Fifty of these are needed a year, as the foremost bulkhead in the nose of an unmanned aircraft. It stands at y 150 from the nose, where the hull is 274 mm wide outside, with its keel at z 387 and its crown at z 610 above the floor; the skin is 1.4 mm thick. An equipment tray 6 mm thick, with its underside at z 428, ends at the part's rear face and has two tongues 30 mm wide at x ±38. It brings about 4 kg of battery weight, 120 N at 3 g. A 6 mm air-data probe passes through on the centre line at z 572 and must be held there. A 24 mm wide strip lies on the inside of the keel, and water must be able to run aft along it.

This is a flat part with a light load, so I laser-cut it from 6 mm plywood and seal the faces and cut edges with epoxy varnish against the wet bilge.

The outline follows the skin's inside with a 0.1 mm glue line, taken at whichever face is smaller because the nose tapers. That is the front one. The cut edge is square, so at the rear face the gap has grown to about 1 mm at the keel, 1.7 mm at the flanks and 3 mm at the crown; thickened, gap-filling glue must fill this wedge all round, except in the keel notch. Two slots, 30.2 × 6.2 mm, take the tray's tongues. At 60 N each, the wood bears about 0.3 MPa.

The middle carries nothing, so a rounded window about 200 mm wide opens it from z 445 to 558. That leaves 11 mm of wood above the tray's slots and 11 mm under the probe's 6.2 mm hole. A notch 44 mm wide at the keel clears the 24 mm strip and lets water past on both sides of it.

The part in CadQuery (millimetres):

```python
"""Frame A."""

import math
import cadquery as cq

SIDES = (1, -1)
BOND = 0.1
BODY_WALL = 1.4
BODY = [(0, 0, 488, 488), (30, 73, 428, 537), (100, 120, 396, 583), (200, 148, 382, 633), (400, 170, 373, 700), (700, 177, 367, 745),
        (1000, 169, 365, 753), (1400, 153, 363, 728), (1800, 137, 365, 684), (2200, 116, 381, 647), (2500, 90, 406, 624), (2735, 64, 430, 607)]
BODY_END, BODY_FULL = BODY[-1][0], (2.3, 2.5)  # how full the section is above and below its widest line
LIMBER = (44, 6)
PITOT_Z = 572
PITOT_D = 6
FRONT = dict(point=(520, 298, 473), incidence=5)
REAR = dict(point=(330, 2003, 527), incidence=3.5)
FRAME_RIM, PLY, TENON = 34, 6, 30
TRAY_TENON = (38, 428)  # x of its middle, z of its underside


def blend(rows, at):
    """The row at a value of the first column, on smooth curves that never overshoot the rows."""
    k = min(max(sum(r[0] <= at for r in rows) - 1, 0), len(rows) - 2)
    rate = lambda i, c: (rows[i + 1][c] - rows[i][c]) / (rows[i + 1][0] - rows[i][0])

    def slope(i, c):
        p, q = rate(max(i - 1, 0), c), rate(min(i, len(rows) - 2), c)
        return 2 * p * q / (p + q) if p * q > 0 else 0

    a, b = rows[k], rows[k + 1]
    h = b[0] - a[0]
    t = (at - a[0]) / h
    return [(1 + 2 * t) * (1 - t) ** 2 * a[c] + t * (1 - t) ** 2 * h * slope(k, c) + t * t * (3 - 2 * t) * b[c] + t * t * (t - 1) * h * slope(k + 1, c) for c in range(1, len(a))]


def steps(a, b, count):
    return [a + (b - a) * k / count for k in range(count + 1)]


def nosed(rows, y):
    """A station of a body with a round nose."""
    return blend([(math.sqrt(r[0] - rows[0][0]), *r[1:]) for r in rows], math.sqrt(max(y - rows[0][0], 0)))


def chord_z(wing, y):
    """Height of the wing's chord at its root."""
    _, y0, z0 = wing["point"]
    return z0 - (y - y0) * math.tan(math.radians(wing["incidence"]))


WIDEST = [(0, BODY[0][2]), *((y, chord_z(FRONT, y)) for y in (150, 250, 600, 800)), (980, 421), (1150, 441), (1400, 481), (1750, 522),
          *((y, chord_z(REAR, y)) for y in (1930, 1990, 2490, 2530)), (BODY_END, 506)]


def widest(y):
    return blend(WIDEST, y)[0]


def oval(half, low, mid, high, full, count):
    """Points (x, z) at even steps round a rounded section, from the keel up the port side. full: its exponents above and below mid."""
    fine = []
    for a in steps(-math.pi / 2, math.pi / 2, 360):
        n, reach = (full[0], high - mid) if a > 0 else (full[1], mid - low)
        r = (abs(math.cos(a)) ** n + abs(math.sin(a)) ** n) ** (-1 / n)
        fine.append((half * abs(r * math.cos(a)), mid + reach * r * math.sin(a)))
    run = [0]
    for a, b in zip(fine, fine[1:]):
        run.append(run[-1] + math.dist(a, b))
    side = []
    for s in steps(0, run[-1], count // 2):
        i = min(sum(r <= s for r in run) - 1, len(fine) - 2)
        side.append([p + (q - p) * (s - run[i]) / (run[i + 1] - run[i]) for p, q in zip(fine[i], fine[i + 1])])
    return side + [(-x, z) for x, z in side[-2:0:-1]]


def sunk(ring, at, wall):
    """The points of ring(at), moved into the body by wall, square to its surface."""
    here, ahead = ring(at), ring(at + 1e-3)
    n = len(here)
    middle, normals = sum(here, cq.Vector()) * (1 / n), []
    for k, p in enumerate(here):
        before, after = here[k - 1], here[(k + 1) % n]
        along = (p - before).normalized() + (after - p).normalized()
        normals.append(along.cross(ahead[k] - p).normalized())
    inward = math.copysign(wall, sum(v.dot(middle - p) for v, p in zip(normals, here)))
    return [p + v * inward for p, v in zip(here, normals)]


def hoop(points):
    return cq.Wire.assembleEdges([cq.Edge.makeSpline(points, periodic=True, parameters=[float(i) for i in range(len(points) + 1)])])


def body_ring(y):
    half, keel, crown = nosed(BODY, y)
    return [cq.Vector(x, y, z) for x, z in oval(half, keel, widest(y), crown, BODY_FULL, 48)]


def body_skin(wall):
    """The faces of the body behind its nose, moved inward by wall."""
    stations = [120, 140, 172, 222, 280, *steps(350, BODY_END + 10, 30)]
    return cq.Solid.makeLoft([hoop(sunk(body_ring, y, wall)) for y in stations]).Faces()


def section_lines(skin, y):
    """The skin's section at y as short lines, in x and z."""
    sheet = cq.Face.makePlane(600, 600, cq.Vector(0, y, 500), cq.Vector(0, 1, 0))
    inside = min(sheet.split(*skin).Faces(), key=lambda face: face.Area())
    points = inside.outerWire().positions(steps(0, 1, 360)[:-1])
    return [(a.x, a.z, b.x - a.x, b.z - a.z) for a, b in zip(points, [*points[1:], points[0]])]


def reach(lines, start, way):
    """The point where a ray first meets the lines."""
    best = math.inf
    for x, y, dx, dy in lines:
        cross = way[0] * dy - way[1] * dx
        if cross and -1e-6 <= ((x - start[0]) * way[1] - (y - start[1]) * way[0]) / cross <= 1 + 1e-6:
            t = ((x - start[0]) * dy - (y - start[1]) * dx) / cross
            if t > 0:
                best = min(best, t)
    return (start[0] + best * way[0], start[1] + best * way[1])


def ring_within(skin, y, thickness, middle):
    """The outline of a frame that touches the skin from inside."""
    cuts = [section_lines(skin, at) for at in (y, y + thickness)]
    ways = [(math.sin(a), -math.cos(a)) for a in steps(0, 2 * math.pi, 88)[:-1]]
    nearest = [min((reach(c, (0, middle), w) for c in cuts), key=lambda p: math.dist(p, (0, middle))) for w in ways]
    return hoop([cq.Vector(x, y, z) for x, z in nearest])


y, thickness, floor = 150, 6, 445
half, keel, crown = nosed(BODY, y + thickness / 2)

outline = ring_within(body_skin(BODY_WALL + BOND * PLY / thickness), y, thickness, (keel + crown) / 2)
top, wide = PITOT_Z - 14, half - FRAME_RIM - 2
window = hoop([cq.Vector(x, y, z) for x, z in oval(wide, floor, (floor + top) / 2, top, (2.3, 3), 24)])

# for water on its way to a drain
limber_top = max(nosed(BODY, at)[1] for at in (y, y + thickness)) + BODY_WALL + LIMBER[1]
limber = (
    cq.Workplane("XZ", origin=(0, y, 0))
    .moveTo(0, (300 + limber_top) / 2)
    .rect(LIMBER[0], limber_top - 300)
    .extrude(-thickness)
    .edges("|Y")
    .fillet(3)
)

frame = (
    cq.Workplane("XZ", origin=(0, y, 0))
    .newObject([outline, window])
    .toPending()
    .extrude(-thickness)
)

# for the tenons of the nose tray
mortises = (
    cq.Workplane("XZ", origin=(0, y, 0))
    .pushPoints([(side * TRAY_TENON[0], TRAY_TENON[1] + PLY / 2) for side in SIDES])
    .rect(TENON + 2 * BOND, PLY + 2 * BOND)
    .extrude(-thickness)
)

pitot = (
    cq.Workplane("XZ", origin=(0, y, 0))
    .moveTo(0, PITOT_Z)
    .circle((PITOT_D + 0.2) / 2)
    .extrude(-thickness)
)

result = frame.cut(limber).cut(mortises).cut(pitot)
```
